To go astern, our jet boat swings two deflectors down behind its nozzle. Each catches half the jet and throws it outward and forward. This is the starboard one; 150 a year.

Datum is its spindle's axis at the transom, x forward, y to port, z up. The 12 mm spindle runs along x. It has two flats, 8 mm apart and level when the bucket is raised, from x = -54 to -22, and an M4 thread in its end. Its bearing ends at x = -13.25.

The nozzle's outlet is 48 mm across, at x = -14, y = 17.25, z = -104. It steers 25° each way, which brings its rim back to x = -23. A mirrored twin meets this piece at y = 17.25. Raised, it lies out to starboard; shut, it has turned 90° down.

A 14 mm carrying bar crosses above at x = -26, z = 96. Keep fingers' room under it. Within 20° of raised, the servo that lifts both buckets is held to 3 N m. Nothing may reach aft of x = -80.

Full throttle pushes the bucket aft with 185 N, about 110 mm from the spindle. It works in salt water and sun.

The shape is a curved trough on a ribbed arm, with a keyed hub. Sintered PA12 makes it in one piece without a mould, doesn't corrode, and 150 a year suit it. Bare, it grows brittle in the sun, so it is painted with two-component polyurethane over a primer for nylon, 0.1 mm in all. The hub's bore stays bare to fit the spindle, and so does its forward end, which runs 0.2 mm from the bearing. Where the jet or a knock wears the paint off, it must be renewed.

The trough's middle is 110 mm from the spindle, so when shut it lies within 6 mm of the jet's height. It is 17 mm deep at the inner lip, 43 mm in the middle and 33 mm at the outer end, where the wall leads the water forward. The lip stops 0.25 mm short of the twin's plane, 0.15 mm once painted, with a rib behind it because it splits the jet. The wall is about 3.5 mm in the middle and, measured square, 2.8 mm at the lip and 2.4 mm at its thinnest, on the outer end's rim.

The top rib runs on across a corner of the trough's outer end, up to z = 77. A hollow that ended at z = 75 would leave a flap of it, 2 mm thick and about 13 by 15 mm, in the water's way out. So the hollow is cut on to z = 78, through the rib.

The arm is a 4 mm web between two ribs up to 24 mm deep. At its root, 99 mm from the load, 18 N m gives about 16 MPa, roughly a third of the nylon's strength.

The hub is 22 mm across and 40.5 mm long, with flats 0.24 mm wider than the spindle's. Raised, the top rib ends at z = 77, which leaves 12 mm under the bar there. Fingers have their room nearer the middle, where the arm slopes down. One that the rising rib catches under the bar is squeezed with about 40 N, which is 3 N m at 78 mm from the spindle.

The part in build123d (millimetres):

```python
"""Starboard bucket. Painted against the sun, all but the hub's bore and forward end."""

from bisect import bisect
from build123d import *

UP = Rot(0, 0, 0)
DOWN = Rot(180, 0, 0)
FORE = Rot(0, 90, 0)
ON = (Align.CENTER, Align.CENTER, Align.MIN)
SPINDLE_D = 12
TUBE_FLANGE = 14
BUCKET_FLATS = 8
BUCKET_AFT = -54
BUCKET_TUBE_X = 0.75
BUCKET_FLAT = BUCKET_AFT + 32
CUP, CUP_X, CUP_Y = [(-17, 31, 34), (-6, 39, 42), (9, 46, 46), (26, 49, 47), (44, 47, 46), (60, 41, 43), (74, 31, 37)], -10, 110


def along(rows, x):
    """The row at x, on fair curves that pass through the given rows and never overshoot them."""
    k = min(max(bisect([r[0] for r in rows], x) - 1, 0), len(rows) - 2)

    def rate(j, i):
        j = min(max(j, 0), len(rows) - 2)
        return (rows[j + 1][i] - rows[j][i]) / (rows[j + 1][0] - rows[j][0])

    def slope(j, i):
        p, q = rate(j - 1, i), rate(j, i)
        return 2 * p * q / (p + q) if p * q > 0 else 0

    a, b = rows[k], rows[k + 1]
    h = b[0] - a[0]
    t = (x - a[0]) / h
    return [(1 + 2 * t) * (1 - t) ** 2 * a[i] + t * t * (3 - 2 * t) * b[i] + h * t * (1 - t) * ((1 - t) * slope(k, i) - t * slope(k + 1, i)) for i in range(1, len(a))]


def beyond(plane):
    """A block that fills the outer side of the plane."""
    return Solid.make_box(4000, 4000, 400).moved(plane.location * Pos(-2000, -2000))


def spaced(first, last, count):
    return [first + (last - first) * k / (count - 1) for k in range(count)]


def space(xs, half, zs):
    """A block between two stations and two heights."""
    return Solid.make_box(xs[1] - xs[0], 2 * half, zs[1] - zs[0], Plane((xs[0], -half, zs[0])))


def bucket_flats(grown=0.0):
    """What the two flats for a bucket take off its spindle."""
    return [space((BUCKET_AFT - 1, BUCKET_FLAT), SPINDLE_D, (BUCKET_FLATS / 2 + grown, SPINDLE_D)).moved(end) for end in (UP, DOWN)]


def cup(wall):
    wires = []
    for z in spaced(CUP[0][0] - wall / 3, CUP[-1][0] + 4 * wall / 3, 10):  # the hollow runs on through the top rib
        depth, half = along(CUP, z)
        wires.append(Wire([Edge.make_ellipse(depth - 1.15 * wall, half - 1.15 * wall, Plane((CUP_X, CUP_Y, z)))]))
    return Solid.make_loft(wires)


def make_port_bucket():
    """A cup on a ribbed arm, about its pivot; swung down, it turns its half of the jet forward."""
    low, high, inner = CUP[0][0], CUP[-1][0], CUP_Y - 30
    with BuildPart() as bucket:
        add(cup(0))
        with BuildSketch(Plane.YZ.offset(-32)):
            Polygon((0, -8), (inner + 6, low + 4), (inner + 6, high - 4), (-2, 6), align=None)
        extrude(amount=4)
        with BuildSketch(Plane.YZ.offset(-44)):
            Polygon((-4, 8), (inner - 2, high + 3), (inner + 14, high + 3), (inner + 14, high - 2), (inner, high - 2), (0, 4), align=None)
            Polygon((0, -9), (inner + 14, low + 1), (inner + 14, low + 6), (0, -3), align=None)
        extrude(amount=24)
        with BuildSketch(Plane.XZ.offset(-CUP_Y)):  # the rib behind the lip that splits the jet
            Polygon((CUP_X - 20, low), (CUP_X - 42, low), (CUP_X - 44, low + 22), (CUP_X - 20, low + 22), align=None)
        extrude(amount=1.5, both=True)
        add(cup(3), mode=Mode.SUBTRACT)
        add(beyond(Plane((-24, 0, low), z_dir=(1, 0, -0.18))), mode=Mode.SUBTRACT)
        with Locations(Pos(BUCKET_AFT, 0, 0) * FORE):
            Cylinder(11, BUCKET_TUBE_X - TUBE_FLANGE - 0.2 - BUCKET_AFT, align=ON)
        with BuildPart(mode=Mode.SUBTRACT):
            with Locations(Pos(BUCKET_AFT, 0, 0) * FORE):
                Cylinder(SPINDLE_D / 2 + 0.12, 60, align=ON)
            add(bucket_flats(0.12), mode=Mode.SUBTRACT)
    return bucket.part


result = mirror(make_port_bucket(), Plane.XZ)
```
